A robot's swing ends when a pivoting steel dog on its column meets a post, and this part is the pivot on which the dog swings ±55°. The dog is 25 mm thick, with a 44 H7 bore and a 76 mm hub; it lies on a flat pad of the column, which has a recess of 44 mm diameter, 10 mm deep, and below the recess floor an M20 thread 23 mm deep on the same axis. In a runaway the pivot takes about 40 kN sideways, the dog must stay free to turn in a dusty hall, and 500 are needed a year.

The sideways load should not reach the M20 screw, so the bush has a 10 mm spigot that fills the column's recess and stands on its floor. It is turned from C45 bar and zinc plated. Spigot and journal share one diameter, 43.9 mm, which gives 0.1 mm of play in both bores. With a 21 mm hole for the screw, 1,167 mm² remains: 40 kN makes 34 MPa of mean shear.

The journal stands 25.4 mm above the pad. The screw therefore clamps the bush to the column and leaves the 25 mm dog 0.4 mm of end play. A head 68 mm across and 12 mm thick overlaps the dog by 12 mm all round and keeps it down. Its rim and the spigot's end are chamfered.

The part in OpenSCAD (millimetres):

```openscad
// Dog bush.

$fn = 96;

DOG_HUB_R = 38;
DOG_T = 25;
DOG_BUSH_D = 44;
DOG_SPIGOT = 10;

// A profile's points [r, z], with each corner [r, z, chamfer] broken.
function bevelled(profile) =
    let (n = len(profile))
    [for (k = [0 : n - 1])
        let (corner = profile[k], p = [corner[0], corner[1]])
        each len(corner) < 3 ? [p] :
            [for (near = [profile[(k + n - 1) % n], profile[(k + 1) % n]])
                let (along = [near[0], near[1]] - p)
                p + along * corner[2] / norm(along)]];

DOG_BUSH_L = DOG_T + 0.4;
DOG_BUSH_HEAD = 12;

dog_bush = [
    [10.5, -DOG_SPIGOT, 0.5],
    [DOG_BUSH_D / 2 - 0.05, -DOG_SPIGOT, 1],
    [DOG_BUSH_D / 2 - 0.05, DOG_BUSH_L],
    [DOG_HUB_R - 4, DOG_BUSH_L, 0.5],
    [DOG_HUB_R - 4, DOG_BUSH_L + DOG_BUSH_HEAD, 2],
    [10.5, DOG_BUSH_L + DOG_BUSH_HEAD, 0.5],
];

rotate_extrude()
    polygon(bevelled(dog_bush));
```
